Each of the two steel handles on a hand-held pipe bender needs a covering where the user pulls.

Requirements, measured from the handle's sawn end:
- The handle is a round tube, 25 mm outside, straight and plain for well over 150 mm.
- The covering must suit a whole gloved hand and close the open tube end, which may be braced on the floor.
- The hand presses sideways with up to 300 N. The covering must not slip or turn.
- Hands may be wet or greasy, and the tool lives on building sites.
- It is fitted last, by hand, over a painted tube.
- Annual need: 10,000, two for each tool.

I mould it in NBR, which stands grease and grips a painted tube without glue. The bore is 24 mm, so it stretches by 1 mm over the 25 mm tube and holds by its own tension.

The length is 104 mm: 100 mm of bore for the hand and a 4 mm closed end that covers the tube's edge. The wall is 3 mm along the waist, which is 30 mm across before fitting. An almost even wall also cures evenly. A band about 12 mm long at each end stands 0.4 mm higher.

The bore has no undercut, so the mould's core draws straight out of the open end. The outside is parted along its length, which lets the raised bands release.

CAD program (FreeCAD, mm):

```python
"""Grip. Z runs along the bore from the open mouth at z = 0; the handle's sawn end sits at z = 100, against the closed end."""

import math

import FreeCAD as App
import Part
from FreeCAD import Vector

GRIP_D, GRIP_L, GRIP_END, GRIP_BAND, GRIP_STEP = 30, 104, 4, 12, 0.4
GRIP_BORE = 24  # stretched over the tube


def outline(*corners):
    """A polygon through corners (x, y, radius)."""
    points = [Vector(x, 0, y) for x, y, radius in corners]
    bends = []
    for i, (x, y, radius) in enumerate(corners):
        point = points[i]
        if not radius:
            bends.append((point,))
            continue
        back = (points[i - 1] - point).normalize()
        ahead = (points[(i + 1) % len(points)] - point).normalize()
        half = back.getAngle(ahead) / 2
        setback = radius / math.tan(half)
        middle = point + (back + ahead).normalize() * (radius / math.sin(half) - radius)
        bends.append((point + back * setback, middle, point + ahead * setback))
    edges = []
    for i, bend in enumerate(bends):
        edges.append(Part.LineSegment(bends[i - 1][-1], bend[0]).toShape())
        if len(bend) == 3:
            edges.append(Part.Arc(*bend).toShape())
    return Part.Face(Part.Wire(edges))


waist, band = GRIP_D / 2, GRIP_D / 2 + GRIP_STEP
profile = outline((GRIP_BORE / 2, 0, 0.8), (band, 0, 0.8), (band, GRIP_BAND, 5), (waist, GRIP_BAND + 2, 5),
                  (waist, GRIP_L - GRIP_BAND - 2, 5), (band, GRIP_L - GRIP_BAND, 5), (band, GRIP_L, 3), (0, GRIP_L, 0),
                  (0, GRIP_L - GRIP_END, 0), (GRIP_BORE / 2, GRIP_L - GRIP_END, 0.5))
grip = profile.revolve(Vector(0, 0, 0), Vector(0, 0, 1), 360)

result = grip
Part.show(result)
```
